- Spinning part of five nested drag stages in a vacuum pump; 18,000 rpm, up to 120 °C, and up to 100 K hotter than the fixed parts.
- Datum: its seat on an aluminium rotor disc, heights upward. The seat is flat from 73.7 to 106 mm radius, between the disc's middle, which stands 6 mm higher, and a lip of Ø212 bore, Ø220 outside and 3 mm high. It holds a 195 × 2 O-ring and eight M4 threads on Ø170.
- Fixed ribs face it from 13.9 to 51.9 mm high. Their tips lie at Ø155.9 and Ø183.6 (one cylinder), Ø192 and Ø212.6 (the next), and Ø221.2 (outermost, facing inward).
- Gas enters in the middle, passes over the inner rim, and must turn under both cylinders and over each rim. A fixed roof lies at 58.9 mm.
- Dust may fall in with the gas.
- 500 a year.

Three walls, each 3.5 mm thick, have to run close to the ribs without touching. The outermost grows by 0.44 mm from 100 K and spin together. Outside gaps are therefore 0.45, 0.5 and 0.6 mm, growing with radius. Inside the two outer walls 0.2 mm is enough, since they swell away from those ribs.

A free ring at this radius carries about 115 MPa, so I use 2618, which stays strong at 120 °C. The drum is turned from a forged ring, its deep grooves are milled, and it is balanced.

The floor is 7 mm thick and leaves 6.9 mm under the fixed cylinders for the gas to turn. The drum swells more than the disc, so its spigot sits inside the disc's lip, 0.08 mm tight on diameter, and tightens in use. Eight sunk M4 screws hold it down.

Spin throws dust against the inner wall, where a 3 mm inward lip at the rim keeps it.

CAD program (CadQuery, mm):

```python
"""Rotor drum."""

import cadquery as cq

Z_DECK = 255
Z_DRUM_TOP = 341
DRUM_WALLS = [(74, 77.5), (92, 95.5), (106.5, 110)]
DUST_LIP = (3, 2)
DISC_GAP = 0.12  # between the rotor disc and the fixed plate under it, cold
PLATE_T = 24
DISC_T = 16
DRUM_STEP, DRUM_FLOOR, DRUM_FIT, DRUM_SCREWS = 6, 7, 0.08, (85, 8, 0)
DRUM_SEAT = (DRUM_WALLS[0][0] - 0.3, 106)
DRUM_LIP = 3
DRUM_SPIGOT = DRUM_SEAT[1] + DRUM_FIT / 2, DRUM_LIP + 0.3
Z_DISC = Z_DECK + PLATE_T + DISC_GAP
Z_DRUM = Z_DISC + DISC_T - DRUM_STEP
METRIC = {3: (0.5, 3.4, 5.5, 2.5, 6.5), 4: (0.7, 4.5, 7, 3, 8), 5: (0.8, 5.5, 8.5, 4, 9), 6: (1, 6.6, 10, 5, 11), 8: (1.25, 9, 13, 6, 15)}
HEAD_SUNK = {4: 4.2, 5: 5.5, 6: 6.5}

top, (spigot, shoulder) = Z_DRUM_TOP - Z_DRUM, DRUM_SPIGOT
(a0, a1), (b0, b1), (c0, c1) = DRUM_WALLS
lip, under = a0 - DUST_LIP[0], top - DUST_LIP[1]
drum = (
    cq.Workplane("XZ")
    .polyline([
        (a0, 0.5), (a0 + 0.5, 0), (spigot - 0.3, 0), (spigot, 0.6), (spigot, shoulder), (c1, shoulder), (c1, top), (c0, top), (c0, DRUM_FLOOR), (b1, DRUM_FLOOR), (b1, top), (b0, top),
        (b0, DRUM_FLOOR), (a1, DRUM_FLOOR), (a1, top), (lip, top), (lip, under), (a0, under)])  # the lip inside catches dust
    .close()
    .revolve(360, (0, 0, 0), (0, 1, 0))
)
# the corners where the walls meet the floor
drum = drum.edges().filter(lambda e: abs(e.Center().z - DRUM_FLOOR) < 1e-4).fillet(2)

radius, count, first = DRUM_SCREWS
_, hole, _, _, wide = METRIC[4]
drum = (
    drum.copyWorkplane(cq.Workplane("XY", origin=(0, 0, DRUM_FLOOR)))
    .polarArray(radius, first, 360, count)
    .cboreHole(hole, wide, HEAD_SUNK[4])
)

result = drum
```
